Behind an underwater vehicle's propeller, the hub ends at 36 mm diameter and a locknut, 13 mm across flats, stands 0.3 mm proud of it. This part closes that end smoothly for the water and keeps the nut from working loose at up to 1,600 rpm in both directions. Taking the nut's end face as datum, 9.2 mm of M8 shaft thread sticks out beyond it. Shaft and nut are stainless steel. It sits in seawater, has to come off with a simple hand tool whenever the propeller does, and 50 a year are needed.

Screwed hard against the nut, a cap on the same thread acts as a second locknut, so one piece does both jobs. I face, drill and tap the end of a 6061-T6 bar, part it off, then screw it onto a threaded stub to turn the round. Jaws would push it out, as its skin slopes by 12° or more all the way. Bare aluminium corrodes beside stainless steel in seawater, so the cap is painted and its thread filled with medium threadlocker.

It starts at Ø36 to carry on the hub's line and rounds off to a blunt tip in 19.5 mm. The flat front face must bear only on the nut, since a cap that touched the hub first would not lock anything. The 0.3 mm by which the nut stands proud does not make sure of that: a standard nut can be 0.28 mm lower than reckoned and the washer under it 0.2 mm thinner, and a plain face would then meet the hub 0.18 mm too soon. So the face is turned back by 0.5 mm outside Ø15, which leaves 0.32 mm even then; the Ø15 land passes into the nut's Ø19 pocket.

The M8 thread is 11 mm deep, so the shaft's 9.2 mm, about seven turns, cannot bottom before the faces meet. Flats for a spanner would spoil the round shape. Two Ø3 holes, 4 mm deep and opposite each other, take a pin spanner instead.

CAD program (OpenSCAD, mm):

```openscad
// Spinner. Screws onto the shaft's end behind the locknut; a pin spanner turns it.

$fn = 96;
eps = 0.01;

thread_d = 8;
pitch = 1.25;
pilot_pitches = 2;  // drilled beyond a blind thread

spinner_r = 18;
spinner_l = 20;
spinner_tip_r = 5;
spinner_thread_l = 11;
spinner_bar = [4, 3, 5];  // bar holes: x, diameter, depth below the full radius (4 below the skin)
spinner_land_r = 7.5;     // only this land bears on the nut;
spinner_relief = 0.5;     // the face outside it is turned back, clear of the hub

// Points between a and b on an arc of radius r that bulges to the left of the way from a to b.
function arc(a, b, r, n = 24) =
    let (
        d = b - a,
        half = norm(d) / 2,
        left = [-d[1], d[0]] / norm(d),
        c = (a + b) / 2 - left * sqrt(r * r - half * half),
        start = atan2(a[1] - c[1], a[0] - c[0]),
        sweep = 2 * asin(half / r)
    )
    [for (i = [1 : n - 1]) let (t = start - sweep * i / n) c + r * [cos(t), sin(t)]];

// Turns an outline of (x, radius) points round the X axis.
module turned(points) {
    rotate([0, 90, 0])
        rotate_extrude()
            polygon([for (p = points) [p[1], p[0]]]);
}

// Places round the X axis whose Z points outward.
module radial(x, r, angles) {
    for (a = angles)
        rotate([a, 0, 0]) translate([x, 0, r]) children();
}

module drilled(d, depth) {
    translate([0, 0, -depth]) cylinder(d = d, h = depth + eps);
}

// Blind thread, with the pilot hole that runs on below it.
module tapped(d, depth) {
    drilled(d, depth);
    drilled(d - pitch, depth + pilot_pitches * pitch);
}

module spinner() {
    rim = [spinner_relief, spinner_r];
    shoulder = [spinner_l - 1.5, spinner_tip_r + 1];
    tip = [spinner_l, 0];

    difference() {
        turned(concat(
            [[0, 0], [0, spinner_land_r], [spinner_relief, spinner_land_r], rim],
            arc(rim, shoulder, 30),
            [shoulder],
            arc(shoulder, tip, 13, 12),
            [tip]
        ));
        rotate([0, -90, 0]) tapped(thread_d, spinner_thread_l);
        radial(spinner_bar[0], spinner_r, [0, 180])
            drilled(spinner_bar[1], spinner_bar[2]);
    }
}

spinner();
```
